- Carries one driven wheel of a small floor toy, with an overload clutch along its length. 120,000 a year.
- All positions are from the axle's inner end.
- Inner bush up to 5.9 mm, clutch dog 6.5 to 16.5, outer bush 25.5 to 31.7, wheel from 31.7. All four have hexagon bores 2.94 mm across flats and are pressed on.
- Between dog and outer bush a gear runs free (round bore 3.56 mm), pushed against the dog by a spring. The dog must be held against 17 N toward the inner end, within the 0.6 mm gap beside the bush.
- Bearings centred at 1.1 and 29.6 mm; tyre centred at 36.4 mm.
- Load: 55 N across the tyre when a child leans on the toy, and 0.1 N m of torque.
- The wheel must stay on against the spring. Its outer face is at 40.5 mm.

Four keyed parts with hexagon bores suggest hexagon bar: 3 mm across flats gives the 0.06 mm press and needs no milling. Free-cutting steel suits a part that is cut off, turned, knurled and tumbled.

The worst bending is at the outer bearing: 55 N × 6.8 mm on a section modulus of 2.8 mm³ gives 133 MPa, which drawn steel carries. Torque adds about 20 MPa.

A groove 0.7 mm wide and 2.3 mm across, starting at 5.9 mm, takes a standard E-clip that backs the dog. It lies near the inner bearing, where bending is small.

The length is 38 mm, so 6.3 mm sits in the wheel. The bar is knurled there to stand 0.15 mm proud and grip the nylon hub. All other parts come on from the plain end. Both ends are chamfered by 0.4 mm at the corners to enter the pressed bores.

CAD program (CadQuery, mm):

```python
"""Axle. The outer end is knurled to 0.15 over the bar, under the wheel; all else comes on from the inner end. The knurl is not drawn"""

import math
import cadquery as cq

OUTPUT_X = 18
HEX = 3
AXLE_X = 1.5
AXLE_L = 38
AXLE_CHAMFER = 0.4
CLIP_GROOVE = 2.3
CLIP_T = 0.6
GROOVE_W = 0.7
DOG_L = 10
CLIP_X = OUTPUT_X - DOG_L - CLIP_T


def turned(points):
    """A body turned about z from its outline (radius, z)."""
    return cq.Workplane("XZ").polyline(points).close().revolve(360, (0, 0, 0), (0, 1, 0))


r, groove = HEX / math.sqrt(3), CLIP_X - AXLE_X
axle = (
    cq.Workplane("XY")
    .polygon(6, 2 * r)
    .extrude(AXLE_L)
    .intersect(turned([(0, 0), (r - AXLE_CHAMFER, 0), (r + 1, AXLE_CHAMFER + 1), (r + 1, AXLE_L - AXLE_CHAMFER - 1), (r - AXLE_CHAMFER, AXLE_L), (0, AXLE_L)]))
    .cut(cq.Workplane("XY", origin=(0, 0, groove)).circle(HEX).circle(CLIP_GROOVE / 2).extrude(GROOVE_W))
)

result = axle
```
